- Front beam of a spraying drone's frame; joins two side rails and carries two folding arms. 300 a year.
- Datum: its middle; x right, y forward, z up.
- Rails: 30 × 60 mm box, 2 mm wall, centred on x ±185, running back from y −43. M5 screws pass their outer walls at y −56 and −88, z ±16.
- Arm hinges: flat faces through (±205.2, −4, −8.7), normal (±0.968, 0.106, 0.230). Along u (±0.03, −0.95, 0.32) and across it: M6 at (17, ±13) and (−16, ±8.5), 6 mm dowels at (±18, 0), 22 mm cable hole central.
- Cables: 28 mm grommets at x ±150, z 0.
- Underside, z −30: deck M4 at (±115, ±29); leg M6 at (±143, −20), (±167, −20).
- Top, z 30: cover M3 at (±115, 29), (±185, 26).
- Each arm lifts 332 N at (±740, 418).
- No liquid may stand in it.

Slanted hinge faces, cable bays and threads on several sides call for milling from solid 6061-T6.

The beam is 70 mm deep and 60 mm high. Its middle is hollowed from below, leaving a 3 mm roof, 3 mm walls and 4 mm ribs, so liquid runs off. At each end a bay opens upward, where cables turn from the rail into the arm. Its 7 mm floor takes the leg screws and has a 5 mm drain. The arm's 22 mm cable hole slopes down inward to z −27.2, 4.2 mm below the bay's floor, and liquid would stand there. So each bay has a groove 10 mm wide, its bottom at z −27.5, from (±175, −7) to the drain at (±150, 18); 2.5 mm of floor stays under it.

Both arms together bend the beam with 332 N × 555 mm = 184 N m. The weakest section is at the 28 mm cable holes, at about 46 MPa.

Spigots 57 mm long enter the rails. They are 0.8 mm smaller than the rail's inside, for gap-filling epoxy, and lie against the screwed wall. They are channels, open inward, with a thick outer side for the M5 threads. Pocket corners of 8.5 mm radius leave metal for the cover and deck screws.

The part in FreeCAD (millimetres):

```python
"""Front crossmember."""

import math
import FreeCAD as App
import Part
from FreeCAD import Vector

PITCH = {3: 0.5, 4: 0.7, 5: 0.8, 6: 1.0, 8: 1.25, 10: 1.5}
LEAD_IN = 0.3
X, Y, Z = Vector(1, 0, 0), Vector(0, 1, 0), Vector(0, 0, 1)
BOTH = (1, -1)


def polar(radius, angle):
    return Vector(radius * math.cos(math.radians(angle)), radius * math.sin(math.radians(angle)), 0)


def slope(angle):
    return math.tan(math.radians(angle))


PIVOT_X, PIVOT_Y = 242, 274
ARM_ANGLE = 40
HINGE_ROLL = 23
RAIL_X, RAIL_W, RAIL_H, RAIL_WALL, RAIL_HALF = 185, 30, 60, 2, 231
CROSS_W, CROSS_HALF, CROSS_WALL, CROSS_FLOOR = 70, 225, 3, 7
FRAME_TOP = RAIL_H / 2
SHOULDER_Y = RAIL_HALF - PIVOT_Y
SPIGOT_LENGTH, SPIGOT_PLAY, SPIGOT_FLANGE, BOND_GAP = 57, 0.8, 4, 0.1  # the rail's inside strays by 0.7; epoxy fills the play
NODE_X, NODE_Y, BAY_X, POCKET_R = 115, 29, (117, 181), 8.5
DUCT_X = 150
DUCT_HOLE = 28
RAIL_SCREW_Y = (186, 218)
RAIL_SCREW_Z = 16
SOCKET_SCREWS = [(167, -20), (143, -20)]
DECK_SCREWS = [(sx * NODE_X, sy * NODE_Y) for sx in BOTH for sy in BOTH]
NOSE_SCREWS = [(s * x, y) for x, y in ((NODE_X, NODE_Y), (185, 26)) for s in BOTH]
WEEP_D = 5
BAY_WEEP = (DUCT_X, 18)
GROOVE_START, GROOVE_W, GROOVE_FLOOR = (175, -7), 10, 2.5  # starts at the low end of the arm's cable hole
BASE_ANGLE = 36
BASE_OUT = -38
BASE = App.Placement(Vector(0, 0, 0), App.Rotation(Z, BASE_ANGLE))
SEAT_SCREWS = [(y, s * z) for y, z in ((17, 13), (-16, 8.5)) for s in BOTH]
SEAT_DOWELS = [(s * 18, 0) for s in BOTH]
SEAT_DUCT_D = 22
SEAT_DUCT_DEPTH = 34
DOWEL_D = 6
DOWEL_IN = 9


def hinge(side, rise):
    """The fold's frame on a crossmember; rise is 1 where the arm folds upward."""
    along, across = polar(1, ARM_ANGLE), polar(1, ARM_ANGLE - 90)
    along, across = Vector(side * along.x, along.y, 0), Vector(side * across.x, across.y, rise * slope(HINGE_ROLL))
    return App.Placement(Vector(side * PIVOT_X, 0, 0), App.Rotation(along, across, along.cross(across), "XYZ"))


def outline(corners):
    """A face through corners (x, y) or (x, y, radius); a rounded corner must be square."""
    edges, ends = [], []
    for i, (x, y, *radius) in enumerate(corners):
        corner = Vector(x, y, 0)
        if radius:
            before, after = corners[i - 1], corners[(i + 1) % len(corners)]
            back = (Vector(before[0], before[1], 0) - corner).normalize() * radius[0]
            ahead = (Vector(after[0], after[1], 0) - corner).normalize() * radius[0]
            middle = corner + (back + ahead) * (1 - math.sqrt(0.5))
            ends.append((corner + back, middle, corner + ahead))
        else:
            ends.append((corner, None, corner))
    for (start, middle, end), following in zip(ends, ends[1:] + ends[:1]):
        if middle:
            edges.append(Part.Arc(start, middle, end).toShape())
        edges.append(Part.LineSegment(end, following[0]).toShape())
    return Part.Face(Part.Wire(edges))


def rounded(x, y, width, height, radius):
    """A rounded rectangle about (x, y)."""
    w, h = width / 2, height / 2
    return outline([(x + sx * w, y + sy * h, radius) for sx, sy in ((-1, -1), (1, -1), (1, 1), (-1, 1))])


def slot(start, end, width):
    """A slot between the centres of its round ends."""
    a, b = Vector(start[0], start[1], 0), Vector(end[0], end[1], 0)
    along = (b - a).normalize() * (width / 2)
    across = Vector(-along.y, along.x, 0)
    curves = [
        Part.LineSegment(a - across, b - across),
        Part.Arc(b - across, b + along, b + across),
        Part.LineSegment(b + across, a + across),
        Part.Arc(a + across, a - along, a - across),
    ]
    return Part.Face(Part.Wire([c.toShape() for c in curves]))


def prism(face, bottom, height):
    return face.extrude(Z * height).translated(Z * bottom)


def whole(half):
    """A right half and its mirror image."""
    return [*half, *((-x, *rest) for x, *rest in reversed(half))]


def bore(at, way, d, depth, kind="drill", blind=False):  # kind: drill, flat, tap or ream
    """A hole to cut. Threads are plain; a blind one has its core hole two pitches deeper; threads and fits have a lead-in."""
    core, deep = core_hole(d, depth, kind)
    mouth = [(d / 2 + LEAD_IN, 0), (d / 2, LEAD_IN)] if kind in ("tap", "ream") else [(d / 2, 0)]
    point = [(core / 2, depth), (core / 2, deep), (0, deep + 0.3 * core)] if blind else [(0, depth)]
    corners = list(dict.fromkeys([(0, 0), *mouth, (d / 2, depth), *point]))
    profile = Part.makePolygon([Vector(x, 0, z) for x, z in corners + corners[:1]])
    hole = Part.Face(profile).revolve(Vector(0, 0, 0), Z, 360)
    hole.Placement = App.Placement(Vector(at), App.Rotation(Z, way))
    return hole


def core_hole(d, depth, kind):
    """Diameter and depth of the drill that goes before a tap or reamer."""
    if kind == "tap":
        return round(d - PITCH[d] + 0.01, 1), depth + 2 * PITCH[d]
    return d - (0.2 if d < 13 else 0.5) * (kind == "ream"), depth


def crossmember_bores(rise):
    """Holes from above, from below, through the side walls, and in the two ends."""
    top = [bore((*p, FRAME_TOP), -Z, 3, 8.5, "tap", True) for p in NOSE_SCREWS]
    below = [bore((*p, -FRAME_TOP), Z, 4, 10, "tap", True) for p in DECK_SCREWS]
    below += [bore((s * x, y, -FRAME_TOP), Z, 6.6, CROSS_FLOOR) for s in BOTH for x, y in SOCKET_SCREWS]
    below += [bore((s * BAY_WEEP[0], BAY_WEEP[1], -FRAME_TOP), Z, WEEP_D, CROSS_FLOOR) for s in BOTH]
    ducts = [bore((s * DUCT_X, -CROSS_W / 2 - 1, 0), Y, DUCT_HOLE, CROSS_W + 2, "flat") for s in BOTH]
    rail_inside = RAIL_X + RAIL_W / 2 - RAIL_WALL - BOND_GAP
    ends = []
    for side in BOTH:
        ends += [bore((side * rail_inside, y - PIVOT_Y, s * RAIL_SCREW_Z), X * -side, 5, 9.5, "tap", True) for y in RAIL_SCREW_Y for s in BOTH]
        foot = hinge(side, rise) * BASE
        way = foot.Rotation.multVec(-X)
        ends += [bore(foot.multVec(Vector(BASE_OUT, 0, 0)), way, SEAT_DUCT_D, SEAT_DUCT_DEPTH, "drill", True)]
        ends += [bore(foot.multVec(Vector(BASE_OUT, *p)), way, 6, 13, "tap", True) for p in SEAT_SCREWS]
        ends += [bore(foot.multVec(Vector(BASE_OUT, *p)), way, DOWEL_D, DOWEL_IN + 2, "ream", True) for p in SEAT_DOWELS]
    return top, below, ducts, ends


def beyond_seat(side, rise):
    """All that lies outside the end face of a crossmember, on which a hinge seat stands."""
    waste = Part.makeBox(100, 200, 200, Vector(BASE_OUT, -100, -100))
    waste.Placement = hinge(side, rise) * BASE
    return waste


rise = 1

half, inner, stub, rib = CROSS_W / 2, CROSS_W / 2 - CROSS_WALL, RAIL_X - RAIL_W / 2, 2 * (BAY_X[0] - NODE_X)
ribs = [-NODE_X, 0, NODE_X]
spigot_w, spigot_h = (side - 2 * RAIL_WALL - SPIGOT_PLAY for side in (RAIL_W, RAIL_H))

corners = whole([(CROSS_HALF, half), (CROSS_HALF, SHOULDER_Y - 1), (stub, SHOULDER_Y - 1), (stub, -half, POCKET_R)])
member = prism(outline(corners), -FRAME_TOP, RAIL_H)
member = member.cut(Part.makeBox(2 * CROSS_HALF + 20, 10, RAIL_H + 20, Vector(-CROSS_HALF - 10, SHOULDER_Y - 10, -FRAME_TOP - 10)))
for side in BOTH:
    member = member.cut(beyond_seat(side, rise))

spigots = []
for s in BOTH:  # each lies against the rail's screwed wall
    x = s * (RAIL_X - BOND_GAP + SPIGOT_PLAY / 2)
    spigot = prism(rounded(x, 0, spigot_w, spigot_h, 1.5), 0, SPIGOT_LENGTH)
    spigot = spigot.makeChamfer(1, [e for e in spigot.Edges if e.CenterOfMass.z > SPIGOT_LENGTH - 0.01])
    slot_w = 2 * POCKET_R + 2
    reach = (1.6 * RAIL_W - slot_w) / 2
    spigot = spigot.cut(prism(rounded(s * stub, 0, RAIL_W - 2, spigot_h - 2 * SPIGOT_FLANGE, POCKET_R), 0, SPIGOT_LENGTH))
    spigot = spigot.cut(prism(slot((s * stub - reach, 0), (s * stub + reach, 0), slot_w), 0, SPIGOT_LENGTH))
    spigot.Placement = App.Placement(Vector(0, SHOULDER_Y, 0), App.Rotation(X, 90))
    spigots.append(spigot)
member = member.fuse(spigots).removeSplitter()

for left, right in zip(ribs, ribs[1:]):
    pocket = rounded((left + right) / 2, 0, right - left - rib, 2 * inner, POCKET_R)
    member = member.cut(prism(pocket, -FRAME_TOP, RAIL_H - CROSS_WALL))

for s in BOTH:  # bays in which the cables turn into the arms
    bay = rounded(s * sum(BAY_X) / 2, 0, BAY_X[1] - BAY_X[0], 2 * inner, POCKET_R)
    member = member.cut(prism(bay, CROSS_FLOOR - FRAME_TOP, RAIL_H))

(x0, y0), (x1, y1) = GROOVE_START, BAY_WEEP
for s in BOTH:  # grooves that lead liquid from the arms' cable holes to the drains
    groove = slot((s * x0, y0), (s * x1, y1), GROOVE_W)
    member = member.cut(prism(groove, GROOVE_FLOOR - FRAME_TOP, CROSS_FLOOR))

for bores in crossmember_bores(rise):
    member = member.cut(bores)

result = member.removeSplitter()
Part.show(result)
```
